The last piece of a robot arm offers customers' tools a standard face, ISO 9409-1-50-4-M6: a 63 mm spigot, a 31.5 mm recess, four M6 on a 50 mm circle and a 6 mm pin. It hangs from a force sensor, and nothing else may touch it, or the reading is false. Measured up from the tool face, the sensor's flange rests at 21.6 mm; it is 74 mm across and 5 mm thick, with six M4 screws on a 65 mm circle, and the sensor's 56 mm body rises to 43.6 mm. Above, a fixed neck 81 mm across comes down to 42.1 mm under a 90 mm rim at 49.6 mm. An M10x1 socket for the tool's cable must sit in the side. Loads reach 500 N and 30 N m, splashes occur, and 50 are made a year.

One piece has to be tool face, sensor seat and splash cover. I turn it from 6061-T6 in two chuckings and drill it in a jig.

The sensor's flange drops into a 74.04 mm recess, 2 mm deep. The solid floor under it is 21.6 mm thick behind the tool's M6 holes, so these can take 11 mm of thread and still end well short of the sensor. Outside the spigot the floor is 15.1 mm, enough for the M4 threads.

A skirt, 90 mm outside with a 4 mm wall, rises round the sensor to 49.1 mm. It overlaps the fixed neck by 7 mm, with a gap of 0.5 mm at the side and under the rim, so it carries no load. It stops a direct splash, but with the tool face down the skirt is a cup: water that creeps in under the rim runs down to the sensor's flange, and in a closed skirt it stays there. Three 4 mm holes at the skirt's foot, at 60, 180 and 300 degrees from the socket, drain all but a film. They slope down and outward at 45 degrees, with their axes from the skirt's inner corner, 23.6 mm above the tool face, to 19.6 mm on the outside; level holes would let a splash from the side straight in to the sensor. The socket's hole goes through this skirt, 31.6 mm above the tool face. A plain round skirt gives the socket's 13 mm shoulder no flat seat: up to 0.5 mm stays open at its sides, and a splash gets past. So the shoulder sits on a 14 mm spot face, 0.6 mm deep, which leaves 3.4 mm of wall for the thread.

CAD program (CadQuery, mm):

```python
"""Tool flange."""

from math import radians, tan
import cadquery as cq

PITCH = {4: 0.7, 6: 1}
DRILL_POINT = 140
LEAD_IN = 0.5
PILOT_PLAY = 0.04

HOUSING_R = 45
OUT = 55  # centre to the output seam
WRIST_TO_FLANGE = 116.6
TOOL_L = WRIST_TO_FLANGE - OUT
ISO_SPIGOT, ISO_RECESS, ISO_CIRCLE, ISO_PIN, ISO_STEP = 63, 31.5, 50, 6, 6.5  # ISO 9409-1-50-4-M6
TOOL_ROOM, TOOL_SOCKET_Z, TOOL_WALL, TOOL_SEAM = 40, 30, 4, (12, 0.5)  # the seam under the sensor mount: depth, gap
SENSOR_FLANGE = (74, 5, 65)
SENSOR_SCREWS = 6


def blind(d, depth, core):
    """A blind hole that is tapped or reamed to `depth`; the drill goes further and leaves its point."""
    end = depth + max(3 * (d - core), 1)
    tip = end + core / 2 / tan(radians(DRILL_POINT / 2))
    return (
        cq.Workplane("XZ")
        .polyline([(0, 0), (d / 2, 0), (d / 2, -depth), (core / 2, -depth), (core / 2, -end), (0, -tip)])
        .close()
        .revolve(360, (0, 0, 0), (0, 1, 0))
        .val()
    )


def tapped(m, engaged):
    """A blind thread for a screw that goes in so far."""
    return blind(m, engaged + 2 * PITCH[m], round(m - PITCH[m], 1))


def dowelled(d, depth):
    return blind(d, depth, d - 0.2)


SOCKET_SEAT = (14, 0.6)  # spot face under the socket's shoulder: diameter, depth
DRAIN_D = 4
MOUNT_FLOOR = -sum(TOOL_SEAM)


def make_tool_flange():
    """Its skirt covers the force sensor, and stays clear of the sensor mount. Z points up, and z = 0 lies 61.6 above the tool face."""
    r, step, spigot = HOUSING_R, ISO_STEP - TOOL_L, (ISO_SPIGOT - PILOT_PLAY) / 2
    room, recess = r - TOOL_WALL, (SENSOR_FLANGE[0] + PILOT_PLAY) / 2
    ledge = 2 - TOOL_ROOM
    body = (
        cq.Workplane("XZ")
        .polyline([
            (0, step),
            (ISO_RECESS / 2, step),
            (ISO_RECESS / 2, -TOOL_L + LEAD_IN),
            (ISO_RECESS / 2 + LEAD_IN, -TOOL_L),
            (spigot - LEAD_IN, -TOOL_L),
            (spigot, -TOOL_L + LEAD_IN),
            (spigot, step),
            (r - 1, step),
            (r, step + 1),
            (r, MOUNT_FLOOR),
            (room + LEAD_IN, MOUNT_FLOOR),
            (room, MOUNT_FLOOR - LEAD_IN),
            (room, ledge),
            (recess + LEAD_IN, ledge),
            (recess, ledge - LEAD_IN),
            (recess, -TOOL_ROOM),
            (0, -TOOL_ROOM),
        ])
        .close()
        .revolve(360, (0, 0, 0), (0, 1, 0))
    )

    tool_face = cq.Plane(origin=(0, 0, -TOOL_L), xDir=(1, 0, 0), normal=(0, 0, -1))
    iso_hole, iso_pin, sensor_hole = tapped(6, 9), dowelled(ISO_PIN, 7), tapped(4, 7)
    iso_holes = (
        cq.Workplane(tool_face)
        .polarArray(ISO_CIRCLE / 2, 45, 360, 4)
        .eachpoint(lambda loc: iso_hole.moved(loc), True)
    )
    pin_hole = (
        cq.Workplane(tool_face)
        .pushPoints([(ISO_CIRCLE / 2, 0)])
        .eachpoint(lambda loc: iso_pin.moved(loc), True)
    )
    sensor_flange_holes = (
        cq.Workplane("XY", origin=(0, 0, -TOOL_ROOM))
        .polarArray(SENSOR_FLANGE[2] / 2, 180 / SENSOR_SCREWS, 360, SENSOR_SCREWS)
        .eachpoint(lambda loc: sensor_hole.moved(loc), True)
    )
    body = body.cut(iso_holes).cut(pin_hole).cut(sensor_flange_holes)

    socket = cq.Workplane("YZ", origin=(r + 1, 0, -TOOL_SOCKET_Z))
    body = body.cut(socket.circle(SOCKET_SEAT[0] / 2).extrude(-(SOCKET_SEAT[1] + 1)))
    body = body.cut(socket.circle(10 / 2).extrude(-(TOOL_WALL + 2)))

    # facing out and down, in line with the skirt's inner corner
    drain = (
        cq.Workplane(cq.Plane(origin=(r, 0, ledge - TOOL_WALL), xDir=(0, 1, 0), normal=(1, 0, -1)))
        .workplane(offset=3)
        .circle(DRAIN_D / 2)
        .extrude(-(3 + 2 * TOOL_WALL + 1))  # slanted, so it runs well past both faces
    )
    for turn in (60, 180, 300):
        body = body.cut(drain.rotate((0, 0, 0), (0, 0, 1), turn))
    return body


result = make_tool_flange()
```
